- Covers the back of a guide robot's left thigh, where visitors may touch it. Datum: the hip pitch axis, midway between the thigh plates, whose outer faces are 23 mm to either side.
- Fixing: M3 threads in the inner plate's face, 14 mm behind the datum, 150 and 262 mm below.
- The front shell meets it in the plane of hip and knee axes, the hip crown 8 mm below the datum.
- The knee axis is 355 mm below. The shank folds to 140.5°; the back of its cover is a flat that leans 20° off the shank's line.
- With the shank fully folded and the ankle straight, a crank and its ball joint reach in about 195 mm below, 22 to 46 mm inward.
- A round cap of 137.8 mm sits on the outer side at the hip axis.
- A separate drive cover overlaps the upper inner edge.
- No piece over 400 mm long; 100 a year.

A hundred shells a year don't justify a mould, so this one is sintered from PA12 powder with a 2.5 mm wall, then sanded and painted. It is 378 mm long, inside the 400 mm limit.

Folding shapes the back. The lower rear is a flat through the knee axis that leans 18°. With the shank's 20° flat and the knee on its stop, 180 - 140.5 - 20 - 18 = 1.5° stays open. A slot 48 mm wide, up to 269 mm below the hip, lets the shank in, and a rounded window takes the crank.

Two posts reach from the skin to the inner plate, each with a deep well, so the M3 heads are sunk and face the other leg. Where the upper inner edge slopes, at the back, the drive cover laps 8 mm, measured level, onto a ledge 0.8 mm deep. Along the rest of that edge, facing the other leg, a cut-out shifted only sideways would run 0.9 mm below the cover and leave a slit. So the cut-out's lower edge stands 8 mm above the cover's, and the cover laps 8 mm there too. A recess with the cover's own outline would leave no gap for paint and tolerance, and the cover might not lie down in it, so the recess reaches 0.6 mm past the cover. The outer side is cut round, to 139 mm, for the 137.8 mm cap. That leaves 0.6 mm a side. A cut of 138 mm would leave 0.1 mm, which paint and the usual ±0.3 mm of sintered PA12 can use up, so the cap might jam.

The cover also lies on the front shell, and the cap also sits in the front shell and the hip crown. The front shell's designer is asked for the same lap, gap and round cut, the crown's for the 139 mm cut.

The part in build123d (millimetres):

```python
"""Left thigh rear shell."""

import math
from bisect import bisect
from collections import namedtuple
from functools import cache
from itertools import accumulate
from build123d import *

X, Y, Z = Vector(1, 0, 0), Vector(0, 1, 0), Vector(0, 0, 1)
THIGH = 355
Thread = namedtuple("Thread", "pitch clear head sink key")  # ISO 4762 heads, ISO 273 holes
METRIC = {2: Thread(0.4, 2.4, 3.8, 4.4, 1.5), 3: Thread(0.5, 3.4, 5.5, 6.2, 2.5), 4: Thread(0.7, 4.5, 7, 7.5, 3),
          5: Thread(0.8, 5.5, 8.5, 9, 4), 6: Thread(1, 6.6, 10, 11, 5), 8: Thread(1.25, 9, 13, 14, 6)}
WALL = 2.5
SEAM = 0.4
WELL_D = 6.2
POST_D = 10
RECESS = 0.8
LAP = 8
THIGH_ROWS = ((-387, -35, 35, -10, 10, 3.5), (-378, -39, 39, -28, 24, 3.5), (-355, -43, 43, -48, 35, 3.5), (-320, -46, 47, -57, 44, 3.4),
              (-230, -52, 57, -64, 56, 3.1), (-125, -61, 64, -72, 70, 3), (-95, -73, 64, -74, 75, 3), (-62, -91, 64, -76, 79, 3.2),
              (-30, -99, 63, -80, 82, 3.4), (0, -100, 62, -82, 82, 3.5), (30, -100, 60, -77, 77, 3.6), (58, -99, 56, -62, 62, 3.8),
              (78, -97, 49, -40, 40, 3.8), (88, -94, 40, -18, 18, 3.8), (90, -90, 34, -6, 6, 3.8))
HIP_OPENING = ((5, 95, 0), (5, 55, 100), (-5, -30, 0), (2, -60, 12), (-38, -94, 8), (-80, -52, 40), (-90, 0, 0), (-90, 34, 0), (-110, 34, 0), (-110, 95, 0))
HIP_INNER = ((-41, -108, 0), (-60, -80, 0), (-60, 40, 0), (-110, 40, 0), (-110, -100, 0))  # the drive cover
HIP_RECESS = ((-39.77, -108.75, 0), (-59.4, -79.82, 0), (-59.4, 40, 0), (-110, 40, 0), (-110, -100.6, 0))  # reaches 0.6 past the drive cover
HIP_BEZEL = ((36, 95, 0), (36, -20, 60), (10, -74, 60), (-41, -108, 6), (-60, -80, 0), (-30, -60, 0), (-30, 95, 0))
THIGH_TRIM = ((22, -62, 0), (24, -255, 0), (11, -222, 0), (10, -82, 0))
THIGH_CAP_D, CAP_GAP = 137.8, 0.6  # the gap, a side, takes paint and the tolerance of sintered PA12
CROWN_SEAM = -8  # the thigh shells end here to fit the powder bed
HAM_ANGLE = 18
KNEE_LIP = 8
CUT, KEEP = Mode.SUBTRACT, Mode.INTERSECT
FAR = 600


def polar(radius, degrees):
    return radius * math.cos(math.radians(degrees)), radius * math.sin(math.radians(degrees))


def grid(us, vs):
    return [(u, v) for u in us for v in vs]


def pair(value, middle=0):
    return middle - value, middle + value


def disc(d, u=0, v=0):
    return Face(Wire.make_circle(d / 2, Plane((u, v, 0))))


def outline(*corners):
    """A polygon through (u, v) or (u, v, corner radius)."""
    points, runs = [Vector(*c[:2]) for c in corners], []
    for k, (corner, p) in enumerate(zip(corners, points)):
        if len(corner) < 3 or not corner[2]:
            runs.append([p])
            continue
        a, b = (points[k - 1] - p).normalized(), (points[(k + 1) % len(points)] - p).normalized()
        half, r = math.acos(a.dot(b)) / 2, corner[2]
        runs.append([p + a * (r / math.tan(half)), p + (a + b).normalized() * (r / math.sin(half) - r), p + b * (r / math.tan(half))])
    return closed(runs)


def closed(runs):
    """A face from corners (one point) and arcs (three points), joined by lines."""
    edges = []
    for run, following in zip(runs, runs[1:] + runs[:1]):
        if len(run) == 3:
            edges.append(Edge.make_three_point_arc(*run))
        if (following[0] - run[-1]).length > 1e-6:
            edges.append(Edge.make_line(run[-1], following[0]))
    return Face(Wire(edges))


def box(u0, u1, v0, v1, r=0):
    return outline((u0, v0, r), (u1, v0, r), (u1, v1, r), (u0, v1, r))


def sketch_plane(axis, at):
    """Sketches across X are (y, z), across Y (x, z), across Z (x, y); a Plane stands for itself."""
    if isinstance(axis, Plane):
        return axis.offset(at), axis.z_dir
    return (Plane.YZ.offset(at) if axis == X else Plane.XZ.offset(-at) if axis == Y else Plane.XY.offset(at)), axis


def prism(axis, sketch, start, end):
    plane, way = sketch_plane(axis, start)
    return Solid.extrude(plane * sketch, way * (end - start))


def pad(axis, sketches, start, end, mode=Mode.ADD):
    """Extrudes one sketch or several along the axis, from start to end."""
    plane, way = sketch_plane(axis, min(start, end))
    extrude([plane * s for s in (sketches if isinstance(sketches, list) else [sketches])], abs(end - start), dir=way, mode=mode)


def pocket(axis, sketches, start, end):
    pad(axis, sketches, start, end, CUT)


def holes(axis, points, d, start, end):
    pocket(axis, [disc(d, *p) for p in points], start, end)


def oval(z, x0, x1, y0, y1, n):
    """A superellipse at height z, in four splines that meet on its diagonals."""
    unit = [[math.copysign(abs(v) ** (2 / n), v) for v in polar(1, 45 + k)] for k in range(361)]
    run = [0, *accumulate(map(math.dist, unit, unit[1:]))]
    spots = [(bisect(run, s := run[-1] * k / 24) - 1, s) for k in range(24)]
    points = [[a + (b - a) * (s - run[i]) / (run[i + 1] - run[i]) for a, b in zip(unit[i], unit[i + 1])] for i, s in spots]
    points = [Vector((x0 + x1 + u * (x1 - x0)) / 2, (y0 + y1 + v * (y1 - y0)) / 2, z) for u, v in points] * 2
    way = lambda k: (points[k + 1] - points[k - 1]) * (2 / 3) - (points[k + 2] - points[k - 2]) / 12
    return Wire([Edge.make_spline(points[k:k + 7], [way(k) / pace, way(k + 6) / pace], parameters=[pace * i for i in range(7)], scale=False)
                 for k, pace in ((0, 1), (6, 2), (12, 1), (18, 2))])


def facets(z, front, y_front, flank, y_from, y_to, back, y_back):
    """An octagon at height z with blended corners."""
    half = [(front, y_front), (flank, y_from), (flank, y_to), (back, y_back)]
    points = [Vector(x, y, z) for x, y in half + [(-x, y) for x, y in reversed(half)]]
    blends = [(p + (points[k - 1] - p) * (0.24 if k % 2 else 0.16), p, p + (points[k - 7] - p) * (0.16 if k % 2 else 0.24)) for k, p in enumerate(points)]
    return Wire([e for k, b in enumerate(blends) for e in (Edge.make_bezier(*b), Edge.make_line(b[2], blends[k - 7][0]))])


def even(rows, trim=(0, 0)):
    """Rows at even steps, on curves that pass through the given ones and never overshoot them; trim shortens the two ends."""
    steps = [math.hypot(b[0] - a[0], max(abs(v - u) for u, v in zip(a[1:], b[1:]))) for a, b in zip(rows, rows[1:])]
    rates = [[(v - u) / h for u, v in zip(a, b)] for a, b, h in zip(rows, rows[1:], steps)]
    slopes = [rates[0], *([2 * p * q / (p + q) if p * q > 0 else 0 for p, q in zip(a, b)] for a, b in zip(rates, rates[1:])), rates[-1]]
    run = [0, *accumulate(steps)]

    def row_at(s):
        k = min(bisect(run, s), len(steps)) - 1
        t, h = (s - run[k]) / steps[k], steps[k]
        return [(1 + 2 * t) * (1 - t) ** 2 * a + t * (1 - t) ** 2 * h * p + t * t * (3 - 2 * t) * b + t * t * (t - 1) * h * q
                for a, b, p, q in zip(rows[k], rows[k + 1], slopes[k], slopes[k + 1])]

    kept = [s for k in range(1001) if rows[0][0] + trim[0] - 1e-6 < row_at(s := run[-1] * k / 1000)[0] < rows[-1][0] - trim[1] + 1e-6]
    count = min(max(round(run[-1] / 18), 14), 26)
    return [row_at(kept[0] + (kept[-1] - kept[0]) * i / (count - 1)) for i in range(count)]


@cache
def body(rows, wall=0, shut=""):
    """A smooth solid along Z through rows. With wall: the room inside, which runs out of the ends unless "top" or "bottom" is shut."""
    laid = even(rows, [1.2 * wall * (end in shut) for end in ("bottom", "top")])
    section, inward = (oval, (1, -1, 1, -1, 0)) if len(rows[0]) == 6 else (facets, (-0.5, 1, -1, 0.5, -0.5, -0.5, -1))
    wires = []
    for k, (z, *sizes) in enumerate(laid):
        a, b = laid[max(k - 1, 0)], laid[min(k + 1, len(laid) - 1)]
        z += wall / 5 * ((k == len(laid) - 1 and "top" not in shut) - (k == 0 and "bottom" not in shut))
        wires.append(section(z, *(v + w * wall * math.hypot(1, (q - p) / (b[0] - a[0])) for v, w, p, q in zip(sizes, inward, a[1:], b[1:]))))
    return Solid.make_loft(wires)


def screw_wells(rows, seats, under=WALL / 2):
    """Posts from the frame's faces out to the skin, each with a well for an M3 screw."""
    for seat in seats:
        add(prism(seat, disc(POST_D), 0, 70) & body(rows, under))
    add([prism(seat, disc(WELL_D), WALL, 80) for seat in seats], mode=CUT)
    add([prism(seat, disc(METRIC[3].clear), -1, WALL + 1) for seat in seats], mode=CUT)


def recess(rows, *zones):
    for zone in zones:
        add(zone.cut(body(rows, RECESS)), mode=CUT)


def keep_half(axis, way, at=0):
    pad(axis, box(-FAR, FAR, -FAR, FAR), at + way * SEAM / 2, way * FAR, KEEP)


def seats(axis, faces, points):
    """Planes on a frame's faces, looking outward along the axis, at the points of that axis's sketch plane."""
    return [Plane(sketch_plane(axis, face)[0].from_local_coords(p), z_dir=axis * math.copysign(1, face)) for face in faces for p in points]


def on_side(planes, axis, way, at=0):
    return [p for p in planes if (p.origin.dot(axis) - at) * way > 0]


def largest(piece):
    """The piece without the offcuts that its windows leave."""
    return max(piece.solids(), key=lambda s: s.volume)


THIGH_SEATS = seats(X, [-23], grid(pair(14), [-150, -262]))


def fold_room(z, degrees, wall=0):
    """All that lies behind a flat through the knee axis at z, which leans so many degrees back from straight up."""
    normal = Vector(0, *polar(1, -degrees)) * (1 if degrees < 90 else -1)
    return prism(Plane(Vector(0, 0, z) - normal * (wall + 0.5), X, normal), box(-FAR, FAR, -FAR, FAR), 0, FAR)


@cache
def thigh_skin():
    knee = lambda wall: prism(X, disc(62 - 2 * wall, 0, -THIGH), -FAR, FAR)
    outer = body(THIGH_ROWS).cut(fold_room(-THIGH, HAM_ANGLE).cut(knee(0)))
    room = body(THIGH_ROWS, WALL, "top bottom").cut(fold_room(-THIGH, HAM_ANGLE, WALL).cut(knee(WALL)))
    return outer.cut(room).cut(prism(Y, outline(*HIP_OPENING), -FAR, FAR))


def thigh_shell(way):
    with BuildPart() as piece:
        add(thigh_skin())
        keep_half(Y, way)
        keep_half(Z, -1, CROWN_SEAM)
        pocket(Y, box(-24, 24, -FAR, 30 - THIGH, 10), -FAR, FAR)
        pocket(Y, box(-24, 24, -FAR, 86 - THIGH, 2), 0, FAR)
        pocket(Y, box(-48, -19, -222, -168, 8), 32, FAR)  # takes the upper ankle crank at full knee bend
        recess(THIGH_ROWS, prism(Y, outline(*HIP_RECESS), -200, 200))
        # The drive cover laps a ledge beside its sloping edge and above its lower one.
        pocket(Y, (Pos(-LAP, 0) * outline(*HIP_INNER) & Pos(0, LAP) * outline(*HIP_INNER)).face(), -FAR, FAR)
        holes(X, [(0, 0)], THIGH_CAP_D + 2 * CAP_GAP, 0, FAR)
        screw_wells(THIGH_ROWS, on_side(THIGH_SEATS, Y, way))
        if way < 0:
            recess(THIGH_ROWS, *(prism(Y, outline(*edge), -200, 10) for edge in (HIP_BEZEL, THIGH_TRIM)))
            recess(THIGH_ROWS, prism(Y, box(-24 - KNEE_LIP / 2, 24 + KNEE_LIP / 2, -THIGH, 30 + KNEE_LIP - THIGH, 14), -200, 0))
    return largest(piece)


@cache
def make_left_thigh_rear_shell():
    return thigh_shell(1)


result = make_left_thigh_rear_shell()
```
